The forearm of an underwater manipulator is a pair of aluminium plates, each 10 mm thick, with inner faces 72 mm apart. Two posts have to tie them into one stiff link.

Measured from the elbow pin along the forearm, the posts stand at 110 and 200 mm, 5 mm below and 5 mm above the centreline. The plates have 9 mm holes there, for stainless M8 × 25 cap screws from outside. Each plate also carries a zinc anode. A cylinder swings past underneath, so stay within 25 mm of each post's axis.

In normal work the largest twist comes from the wrist motor, 44 N m about the forearm's length. It enters at the wrist pin, 300 mm from the elbow pin. Sea water, 1,000 m. Sixteen posts a year.

The plates are aluminium, so the post is too: 6061-T6, anodised, with no second metal to start corrosion between them. The stainless screws are a second metal, so they go in with thread lock, which keeps sea water out of the threads. The zinc anodes protect the plates, but the anodising may cut the post off from them, so the post relies on its own coating and the thread lock. Change a post whose coating is worn through.

It is a round bar 20 mm across and 72 mm long, faced square at both ends, because its length sets the gap and its end faces keep the plates parallel. The 20 mm end leaves a good ring of contact round the plate's 9 mm hole, and the post stays well inside the 25 mm room.

The twist of 44 N m acts between plates 82 mm apart, centre to centre, as 537 N, up on one and down on the other. At 300 mm from the elbow pin, these forces turn the plates opposite ways with 161 N m. If the pins near the elbow gave no help, the posts, 90 mm apart, would hold this with 1,790 N each. With a lever of 36 mm that is 64 N m, or about 84 MPa beside the tapped hole, a third of the 240 MPa at which 6061-T6 may yield.

Each end is tapped M8, 17 mm deep. A 25 mm screw leaves 15 mm in the thread after the plate, nearly two diameters, and does not bottom.

The part in CadQuery (millimetres):

```python
"""Narrow post."""

import cadquery as cq

PITCH = {3: 0.5, 4: 0.7, 5: 0.8, 6: 1, 8: 1.25, 10: 1.5, 12: 1.75, 16: 2}
LEAD_IN = 0.5
NARROW = 72


def tap(part, face, size, depth):
    """Blind threads, drilled three pitches deeper."""
    pitch = PITCH[size]
    return (
        part.faces(face)
        .workplane(origin=(0, 0, 0))
        .hole(size, depth)
        .faces(face)
        .workplane(origin=(0, 0, 0))
        .hole(round(size - pitch, 1), depth + 3 * pitch)
    )


def link_post(length, diameter=20, size=8, depth=17):
    part = (
        cq.Workplane("XY")
        .circle(diameter / 2)
        .extrude(length / 2, both=True)
        .faces("|Z")
        .edges()
        .chamfer(LEAD_IN)
    )
    for face in ("<Z", ">Z"):
        part = tap(part, face, size, depth)
    return part


def make_narrow_post():
    return link_post(NARROW)


result = make_narrow_post()
```
